Chips and coolant collect in the bolt holes of a profile rail and can reach the balls from there. This seal wipes the rail's top under the carriage.
- Heights are from the rail's flat top, widths from its centre line.
- Bolt holes: 9.5 mm across, on the centre line, every 60 mm.
- The carrier above is a plastic trough with its flat underside at 1.55 and its walls 6.2 out at each side. The seal is bonded to it. The carrier is 68.8 mm long; past its ends the carriage's end caps roof the seal at about 1.6.
- Seal plates at the carriage's two ends stand 83 mm apart, and the seal must reach both.
- It runs both ways at up to 2.5 m/s in grease and coolant mist, -20 to 80 °C.
- The whole carriage may drag no more than 10 N, and most of that belongs to the end seals.

A single central lip would drop into every bolt hole, so there are two, one along each side. Their tips run 5.6 mm from the centre, 0.85 mm outside the edge of a hole, and always have flat rail under them.

Both lips lean outward by 3 mm from a central strip 0.9 mm thick and 5.2 mm wide. They are long and about 0.8 mm thick, so the 0.25 mm by which the rail bends them up costs little force; the drag is still to be measured. The same lean lets them strip from the mould.

Nitrile rubber stands the grease and the temperature range. It is moulded straight onto the plastic carrier, which saves a joint in a gap only 1.55 mm high. The section is constant over all 83 mm, so the strip runs on past the carrier and meets both end plates.

The part in OpenSCAD (millimetres):

```openscad
// Inner seal. Two long leaning lips that the rail's top bends up; they wipe it beside its bolt holes.
// x runs along the rail, y is from its centre line, and z = 0 lies 13.4 below its flat top (RAIL_TOP).

$fn = 96;

RAIL_H = 18;
BED_GAP = 4.6;
RAIL_TOP = RAIL_H - BED_GAP;
BLOCK_L = 66;
ROOF_Z = 16;
CAP_T = 8.5;
WALL_GAP = 0.05;
WEB_T = 1;
STRIP_T = 0.9;
INNER_LIP_T = 0.8;
INNER_ROOT_Y = 2.6;
INNER_TIP_Y = 5.6;
INNER_PRESS = 0.25;
WEB_TOP = ROOF_Z - WALL_GAP;
STRIP_L = BLOCK_L + 2 * CAP_T;  // from seal plate to seal plate

// Points of one side and their mirror images, in order round the section.
function both(points) = concat(
    points,
    [for (i = [len(points) - 1 : -1 : 0]) [-points[i][0], points[i][1]]]
);

function toward(point, length, angle) = point + length * [cos(angle), sin(angle)];

top = WEB_TOP - WEB_T;
tip = [INNER_TIP_Y, RAIL_TOP - INNER_PRESS];

module seal() {
    rotate([90, 0, 90])
        linear_extrude(height = STRIP_L, center = true)
            polygon(both([
                [INNER_ROOT_Y, top - STRIP_T],
                tip,
                toward(tip, INNER_LIP_T, 70),
                [INNER_ROOT_Y, top]
            ]));
}

seal();
```
